A two-person submersible needs a removable floor at the front of its spherical cabin, over the bilge. The datum is the cabin's vertical axis, with y aft.

- Cabin wall: 358 mm from the axis at the panel's underside.
- The floor behind begins at y = −89 mm.
- Four posts, 25 mm across and tapped M6, stand 305 mm from the axis, at 25° and 55° ahead of the beam on each side. M6 × 20 screws go in from above and need 10 mm of thread.
- A console is screwed down at (±125, −138) and (±125, −312) with M6 screws that reach 10 mm into the floor.
- Load: one person stepping on it, 1,000 N.
- It must pass a 508 mm hatch, and be lifted out by hand for bilge work.
- One a year.

The post screws leave 10 mm for the panel, and the console's screws want 10 mm of thread in it, so it is 10 mm plate. Aluminium 6061-T6 keeps it light enough to lift by hand; in steel it would weigh three times as much. It is laser-cut and drilled.

The outline is a segment of 350 mm radius, 8 mm clear of the cabin wall, cut straight at y = −91. That leaves a 2 mm seam. The panel is 676 mm long but only 259 deep, so it goes through the hatch on end.

The widest span is 553 mm, between the posts near the seam. A person in the middle gives 138 N m, or 32 MPa over the full depth, and a sag of 2 to 3 mm.

Two 30 mm finger holes at (±225, −170) lift it. The post holes are 6.6 mm, spotted from the hull because welded posts are never quite in place.

The model, in CadQuery:

```python
"""Bow floor."""

import math
import cadquery as cq

CLEAR = {3: 3.4, 4: 4.5, 5: 5.5, 6: 6.6, 8: 9, 10: 11, 12: 13.5, 16: 17, 20: 22, 24: 25}
SIDES = (1, -1)


def polar(r, angle):
    return (r * math.cos(math.radians(angle)), r * math.sin(math.radians(angle)))


FLOOR_T = 10
FLOOR_R = 350
FLOOR_SEAM_Y = -90
FLOOR_SEAM = 2
FINGER_D = 30
FLOOR_POST_R = 305
FLOOR_POST_ANGLES = (-8, 62, 118, 188, 205, 235, 305, 335)
FLOOR_POSTS = [polar(FLOOR_POST_R, a) for a in FLOOR_POST_ANGLES]
CONSOLE = (140, 300, 320)
CONSOLE_Y = -225
HAT_SCREW = 17
CONSOLE_SCREWS = [(s * (CONSOLE[0] / 2 + HAT_SCREW), v * 125) for s in SIDES for v in SIDES]

side = -1
finger = (225, -170)
seam_y = FLOOR_SEAM_Y + side * FLOOR_SEAM / 2
seam_x = math.sqrt(FLOOR_R**2 - seam_y**2)

result = (
    cq.Workplane("XY")
    .moveTo(-seam_x, seam_y)
    .threePointArc((0, -FLOOR_R), (seam_x, seam_y))
    .close()
    .extrude(FLOOR_T)
    .faces(">Z")
    .workplane(origin=(0, 0, FLOOR_T))
    .pushPoints([(s * finger[0], finger[1]) for s in SIDES])
    .hole(FINGER_D)
    .pushPoints([(v, CONSOLE_Y + u) for u, v in CONSOLE_SCREWS])
    .hole(6)
    .pushPoints(FLOOR_POSTS[4:])
    .hole(CLEAR[6])
)
```
